- Soft covering for the grip on one handle of a pair of snips, where the palm presses and a wet glove must hold.
- Datum: handle pivot, x toward the heel of the hand, y toward the palm.
- It covers a hard polypropylene body: back at y = 24, half width 8.4 mm, rounded end at x = 170.6. A step round the covered area is 1.2 mm high.
- A hard tongue stands up from the body at x = 64.5, to y = 40. The hand pushes against it from behind when it slides toward the jaws, and must not feel a hard edge.
- It must not peel off in use.
- Load: 400 N squeeze, spread over the palm.
- Rain, oil, sun; 20,000 a year.

A sleeve pulled on could creep and peel, so I mould TPE straight onto the body. It bonds to polypropylene, and its edge lies in the step, flush, where a glove can't lift it.

The skin is 1.2 mm thick over the back and wraps round the end. That is enough for grip and keeps the handle slim. Along the sides its edge follows a wave, low where the palm wraps round and higher near the front.

The tongue becomes a guard that ends at y = 45.3, 20 mm above the back. The soft material lies on its rear, about 5 mm thick, where the hand pushes, and covers its top. The tongue in front keeps it from folding over. A second horn, all soft and ending at y = 37, stands 27 mm behind the first.

CAD program (CadQuery, mm):

```python
"""Upper cushion."""

from math import cos, radians, sin

import cadquery as cq

GRIP = [(68.5, 5.6, 25.1, 9.6, 2.5, 20), (95, 5, 25.2, 9.6, 2.5, 0), (121, 5, 25.2, 9.6, 2.5, 0), (147, 5.7, 25.2, 9.4, 3.2, 0), (172, 7.5, 25, 9.1, 4.5, 0)]
COLLAR = [(60.5, 5, 24.3, 9.3, 2, 38), (64, 4.8, 25, 9.7, 2.3, 31), (68.5, 4.6, 26.3, 11.4, 3, 20), (72.5, 4.9, 25.5, 10.6, 3, 17), (77, 6.6, 24, 8.6, 2.5, 15)]
LEAN_Y, DOME_R, END_R, HORN_ROOT = 15, 30, 3.5, 20
SKIN = 1.2  # thickness of the cushion
GUARD, REST = (68.5, 45.3, 4.6, 7.5), (95.5, 37, 4, 6.5)  # horns: x, top, half thickness, half width
TONGUE = (64.5, 40, 3.3, 7.8)  # the hard core of the guard
SOFT_EDGE = [(62, 27.3), (67, 25.5), (71.6, 20), (75.6, 13.8), (81, 10.4), (87.3, 13.5), (93, 19.3), (98, 20.7), (102.8, 17.5), (107.5, 11.3), (113, 10), (123, 10.8),
             (139, 11.7), (158, 11.3), (163.5, 10), (164.5, 7)]


def grip_loft(rows, inset=0):
    """A round back over flat sides and a crowned belly."""
    sections = []
    for x, low, high, half, corner, lean in rows:
        angle = radians(lean)
        slant = cos(angle)
        low, high, half = (low + inset - LEAN_Y) / slant, (high - inset - LEAN_Y) / slant, half - inset
        plane = cq.Plane(origin=(x, LEAN_Y, 0), xDir=(-sin(angle), cos(angle), 0), normal=(cos(angle), sin(angle), 0))
        outline = (
            cq.Workplane(plane)
            .moveTo(high - half, -half)
            .threePointArc((high, 0), (high - half, half))
            .lineTo(low + 0.6, half)
            .threePointArc((low, 0), (low + 0.6, -half))
            .close()
        )
        face = cq.Face.makeFromWires(outline.val())
        corners = cq.Workplane(obj=face).vertices("<Y").vals()
        sections.append(face.fillet2D(corner - inset, corners).outerWire())
    body = cq.Workplane(obj=cq.Solid.makeLoft(sections))
    if rows is GRIP:
        centre = (x - DOME_R, LEAN_Y + 1, 0)
        beyond = (
            cq.Workplane()
            .box(2 * DOME_R, 30, 30, centered=(False, True, True))
            .cut(cq.Workplane().box(2 * DOME_R - 10, 40, 40))
            .cut(cq.Workplane().sphere(DOME_R - inset - 0.2).rotate((0, 0, 0), (0, 0, 1), 180))
            .translate(centre)
        )
        body = body.cut(beyond)
        body = body.faces("%SPHERE").edges().fillet(END_R - inset)
    return body


def horn(x, top, thick, wide):
    part = (
        cq.Workplane("XY")
        .spline([(1.15 * wide, HORN_ROOT), (wide, top - 1.4 * wide), (0, top)], tangents=[(-0.2, 1), (-1, 0)])
        .lineTo(0, HORN_ROOT)
        .close()
        .revolve(360, (0, 0, 0), (0, 1, 0))
    )
    flatten = cq.Matrix([[thick / wide, 0, 0, 0], [0, 1, 0, 0], [0, 0, 1, 0], [0, 0, 0, 1]])
    return cq.Workplane(obj=part.val().transformGeometry(flatten)).translate((x, 0, 0))


def grip_form(*horns):
    """The outside of a whole grip."""
    additions = grip_loft(COLLAR)
    for h in horns:
        additions = additions.add(horn(*h))
    return grip_loft(GRIP).union(additions)


def soft_zone():
    """Where the soft skin lies: over the back and round the end, outside the hard core."""
    outline = (
        cq.Workplane("XY")
        .spline(SOFT_EDGE)
        .lineTo(SOFT_EDGE[-1][0], 0)
        .lineTo(180, 0)
        .lineTo(180, 50)
        .lineTo(55, 50)
        .lineTo(55, SOFT_EDGE[0][1])
        .close()
    )
    # the step leans, for draft
    side = cq.Solid.extrudeLinear(outline.val(), [], cq.Vector(-0.02, -0.06, 1) * 15)
    return (
        cq.Workplane(obj=side)
        .mirror("XY", union=True)
        .cut(grip_loft(GRIP, SKIN))
        .cut(horn(*TONGUE))
    )


def cushion(*horns):
    return grip_form(*horns).intersect(soft_zone())


result = cushion(GUARD, REST)
```
